Needed: the first pipe of a small vehicle's exhaust, from the cylinder head to a flexible bellows. Datum: the middle of the port on the head's face; y points out of the port, x rearward. All axes lie at one height.

- The engine is a 500 cm³ four-stroke single of 24 kW and 42 N m, so at full power it turns at about 5,500 rpm or more. Gas at about 600 °C leaves a 29 mm port.
- At the port a flange plate with a 32.4 mm bore lies from y = 1 to 7 mm and is welded to the pipe.
- The bellows' socket, 32.2 mm bore, starts at x = 668, y = 112 and takes 10 mm of pipe along x.
- A sheet bracket holds the pipe at x = 503. Its end, hollowed to a radius of 16 mm, is welded to the pipe, and it can bend along x.
- Actuators reach out to y = 55; a firewall stands at y = 192.
- The pipe will be wrapped, and shakes with the engine. Quantity: 150 a year.

Flange and bellows both ask for a 32 mm tube. With a 1.5 mm wall the bore is 29 mm, the same as the port, so the gas meets no narrowing. At 5,500 rpm the engine breathes about 23 L/s, which is 67 L/s when hot, or 102 m/s in this bore.

The wrap holds heat in and moisture against the metal, so I take stainless 304.

One bend is enough: out of the port to y = 112, then straight back. It has a radius of 64 mm, twice the diameter, and leaves 45 mm of straight tube at the flange. The CNC bender makes it in one hit.

The pipe starts at y = 3, so its end sits 2 mm inside the flange and leaves a corner for the weld. Between port and bracket it grows about 503 × 0.000017 × 600 = 5 mm, which the bracket has to follow.

The model, in CadQuery:

```python
"""Exhaust pipe. The origin is the vehicle's: the middle of the port, the brief's datum, lies at (-218, 88, 696)."""

import cadquery as cq

EXHAUST_Z = 696
PORT = (-218, 88)
HEADER_D = 32
HEADER_Y = 200
HEADER_BEND = 64
HEADER_WALL = 1.5
EXHAUST_GASKET_T = 1
BELLOWS_X = (450, 560)
BELLOWS_SOCKET = 10

x, y = PORT[0], PORT[1] + EXHAUST_GASKET_T + 2

path = (
    cq.Workplane("XY", origin=(0, 0, EXHAUST_Z))
    .moveTo(x, y)
    .lineTo(x, HEADER_Y - HEADER_BEND)
    .tangentArcPoint((HEADER_BEND, HEADER_BEND))
    .lineTo(BELLOWS_X[0] + BELLOWS_SOCKET, HEADER_Y)
)

result = (
    cq.Workplane("XZ", origin=(x, y, EXHAUST_Z))
    .circle(HEADER_D / 2)
    .circle(HEADER_D / 2 - HEADER_WALL)
    .sweep(path)
)
```
